Inside the metal rear cap of a stepper motor, soldered joints and winding ends face the cap's bare floor, and this part must keep them from touching it at up to 48 V and 130 °C. The floor is a flat octagonal ring: 49.3 mm across flats at the foot of the outer wall's fillet, and 38.7 mm in diameter at the foot of the central boss's fillet. Two bosses, 5 mm in diameter and 3 mm high, rise from it 10.5 mm either side of the centre and 15.5 mm above it. There are about 4.6 mm between floor and circuit board, which the leads need too. Two of the soldered joints face the edges of the bosses' bare ends, which stand only 1.6 mm off the board. It must stay put in any position; 20,000 are made a year.

Only a thin barrier is needed, and the leads want the height, so I use self-adhesive polyester film, 0.25 mm thick. The adhesive holds it in every position without a clip or screw.

It is cut flat on a steel-rule die. The outline is an octagon 48.5 mm across flats with rounded corners, and the bore is 39.5 mm. Both must stay on the flat of the floor, because film that climbed a fillet would start to peel. Placing by hand takes 0.3 mm, and each has 0.4 mm of room a side. A bore of 38.8 mm and an outline of 48.8 mm would cover a little more of the floor, but leave only 0.05 mm and 0.25 mm.

The two bosses stand so near the bore that separate holes would leave no film between. Their 5.6 mm cut-outs open into the bore as notches, with 0.3 mm of room all round for placing by hand. The notches also show which way round it goes.

The ring of film alone would leave the bosses' ends bare. The two joints that face them would have only air between: 1.6 mm less the 0.5 mm winding wire is 1.1 mm, and the solder takes some of that. So each end gets a patch of the same film as well, a half circle 6 mm across with its straight side toward the central boss. It reaches 0.5 mm past the end's outer edge, where the joint is, and leaves 1.35 mm over the board. The patches sit 3 mm above the floor and touch the film nowhere, so they are a piece of their own, two to a cap, and the program here draws the film alone. The same die cuts them from the waste of the bore, and they come on the film's backing paper.

CAD program (CadQuery, mm):

```python
"""Insulating film. The patches on the bosses' ends are a piece of their own."""

import math

import cadquery as cq

MOTOR_EDGE_R = 2
READER_SPAN = 21
READER_UP = 15.5
ENCODER_BOSS_D = 5
POLES = 8
FILM_T, FILM_OUT, FILM_BORE, FILM_GAP = 0.25, 24.25, 39.5, 0.3
READER_HOLES = [(a * READER_SPAN / 2, READER_UP) for a in (1, -1)]


def octagon(half_width):
    corner_r = half_width / math.cos(math.pi / POLES)
    angles = [(2 * i + 1) * math.pi / POLES for i in range(POLES)]
    return [(corner_r * math.cos(a), corner_r * math.sin(a)) for a in angles]


bore = cq.Workplane("XY").circle(FILM_BORE / 2).extrude(FILM_T)
reader_holes = (
    cq.Workplane("XY")
    .pushPoints(READER_HOLES)
    .circle(ENCODER_BOSS_D / 2 + FILM_GAP)
    .extrude(FILM_T)
)

film = (
    cq.Workplane("XY")
    .polyline(octagon(FILM_OUT))
    .close()
    .extrude(FILM_T)
    .edges("|Z")
    .fillet(MOTOR_EDGE_R)
    .cut(bore)
    .cut(reader_holes)
)

result = film
```
